Removable end cover of a robot's cabinet, and the inlet of its cooling air.

- Datum: the deck's top, on the cabinet's centre line; x right, z up.
- Opening behind it: x ±132, z 34 to 803. Its upper right corner is cut at 50° from (47, 803) to (132, 701). A foam gasket needs about 20 of overlap.
- M4 standoffs at (±116, 24), (±142, 284), (±142, 552), (-116, 813), (25, 813) and (95, 761). They hold the cover 2.8 off the wall.
- A filter lies behind it, centred on z 169. All air must enter inside its foam frame, 240 wide and 252 high.
- Air: about 60 m³/h. Most feathers should be stopped ahead of the filter.
- Rinsed between flocks; ammonia.
- Taken off by one person to clean the filter.
- Quantity: 150 a year.

A flat plate does this job: 304, 1.2 thick, 304 × 809, with the upper right corner cut to follow the opening. It overlaps by 20 all round, and the screw holes of 4.5 sit 10 in from the straight edges.

The vents are 4 mm holes, small enough to stop most feathers. They stand in 42 staggered rows, 12 apart in a row, over 238 × 250, so the field stays inside the filter's foam frame. Its lower right corner is cut off. The 820 holes give 10,300 mm², and 60 m³/h passes them at 1.6 m/s.

So many equal holes decide the process. A turret press punches them ten at a stroke, where a laser would pierce each one. One pitch throughout lets one cluster tool punch the field. Micro-joints hold the panel in its sheet until it is shaken out.

CAD program (CadQuery, mm):

```python
"""Service panel, drawn flat with its outside up. Its y is the height above the floor; the deck's top, the brief's z 0, lies at y = 245."""

from math import radians, tan
import cadquery as cq

CLEAR = {2: 2.4, 3: 3.4, 4: 4.5, 5: 5.5, 6: 6.6, 8: 9}
CAB_T = 1.2
SLOPE = 50
PANEL_X = 152
PANEL_Z = (259, 1068)
PANEL_SHOULDER = 56
PANEL_SCREWS = [(-116, 269), (116, 269), (-142, 529), (142, 529), (-142, 797), (142, 797), (-116, 1058), (25, 1058), (95, 1006)]
VENT_D, VENT_PITCH, VENT_COLUMNS, INLET = 4, 12, 20, (291, 42, 8)  # a vent field: its lowest row, its rows, and the rows of its cut corner


def panel_outline(inset=0):
    """The service panel seen from outside the cabinet, drawn in by inset."""
    side, top = PANEL_X - inset, PANEL_Z[1] - inset
    knee = PANEL_SHOULDER - inset * tan(radians(SLOPE / 2))
    return [(-side, PANEL_Z[0] + inset), (side, PANEL_Z[0] + inset), (side, top - (side - knee) * tan(radians(SLOPE))), (knee, top), (-side, top)]


def vent_rows(field):
    """The first hole and the number of holes in each row of a staggered field, whose lower right corner may be cut off."""
    low, rows, corner = field
    return [(((row % 2 / 2 - (VENT_COLUMNS - 0.5) / 2) * VENT_PITCH, low + row * VENT_PITCH / 2), VENT_COLUMNS - max(corner - row // 2 * 2, 0) // 2) for row in range(rows)]


def vented_panel(field):
    vents = [(x + k * VENT_PITCH, z) for (x, z), count in vent_rows(field) for k in range(count)]
    return (
        cq.Workplane("XY")
        .polyline(panel_outline())
        .close()
        .pushPoints(vents)
        .circle(VENT_D / 2)
        .pushPoints(PANEL_SCREWS)
        .circle(CLEAR[4] / 2)
        .extrude(CAB_T, clean=False)
    )


panel = vented_panel(INLET)

result = panel
```
